A fan under a wet shelf blows air into a fog chamber. This part leads the air through the shelf and keeps liquid off the fan.

- Datum: top of the shelf, z = 0, on the fan's axis. The shelf is PP, 4 mm thick, with a 76 mm hole.
- The fan is 80 mm square and sits directly below.
- Liquid can stand up to z = 14 in a fault and slosh 6 mm higher. None may run in.
- Drops fall from above.
- A liquid pool lies on the −y side. Air should not blow straight at it.
- The fog leaves the chamber through 1,520 mm² in all; the air's way in should be no tighter.
- Room: a tank floor at z = 47, and the chamber wall and screw inserts from 46 mm radius. The shelf is flat only to 42 mm radius, where the roundings of wall and pool begin.
- Disinfectant fog, 5 to 40 °C.
- 300 a year.

The air must leave sideways, above the highest liquid and under a roof. So this is a closed tube with ports in its wall, turned from PP rod. PP resists the liquid and spin-welds to the shelf without a seal.

A 75.8 mm spigot, 3.5 mm long, centres it in the hole, and an 84 mm flange is welded down. The spin welder must be servo-driven and stop at a set angle, so that the ports end up facing +y. The bore is 70 mm.

Height is short. The part ends at 44 mm, 3 mm under the tank. Eight 16 mm ports centred at 31.5 mm have their lowest edge at 23.5 mm, above the 20 mm that slosh can reach. Together they open 8 × 201 = 1,608 mm², a little more than the outlets.

The ports are spaced 31° apart, from one flank round the +y side to the other. That leaves 2.8 mm of wall between them at the bore, and about 120° towards the pool closed. The roof stands 4 mm out over the tube, so drops fall clear of the ports. Turning needs no mould, and the ports are drilled in a jig.

The model, in OpenSCAD:

```openscad
// Air chimney.
// Spin-welded into the shelf (z = 0) over the fan: its hood sheds drips, and its ports lie above the highest liquid.

$fn = 192;

FAN_BORE = 76;
CHIMNEY_D = 84;
CHIMNEY_WALL = 3;
CHIMNEY_H = 44;
CHIMNEY_SPIGOT = 3.5;
HOOD_T = 4;
AIR_PORT = 16;
AIR_PORT_Z = 31.5;
AIR_PORT_TURNS = [for (k = [0:7]) 31 * (k - 3.5)];   // they face away from the pool

module air_port(turn, depth) {
    translate([0, 0, AIR_PORT_Z])
        rotate(turn)
            translate([0, FAN_BORE / 2, 0])
                rotate([90, 0, 0])
                    cylinder(d = AIR_PORT, h = depth);
}

module air_chimney() {
    rim = CHIMNEY_D / 2;
    tube = FAN_BORE / 2 - 0.1;
    w = CHIMNEY_WALL;
    eave = CHIMNEY_H - HOOD_T;
    bore = FAN_BORE / 2 - w;

    difference() {
        rotate_extrude()
            polygon([
                [bore, -CHIMNEY_SPIGOT],
                [tube - 0.5, -CHIMNEY_SPIGOT],
                [tube, 0.5 - CHIMNEY_SPIGOT],
                [tube, 0],
                [rim, 0],
                [rim, w],
                [tube, w],
                [tube, eave],
                [rim, eave],
                [rim, CHIMNEY_H],
                [0, CHIMNEY_H],
                [0, CHIMNEY_H - w],
                [bore, CHIMNEY_H - w]
            ]);
        for (turn = AIR_PORT_TURNS)
            air_port(turn, 3 * w);
    }
}

air_chimney();
```
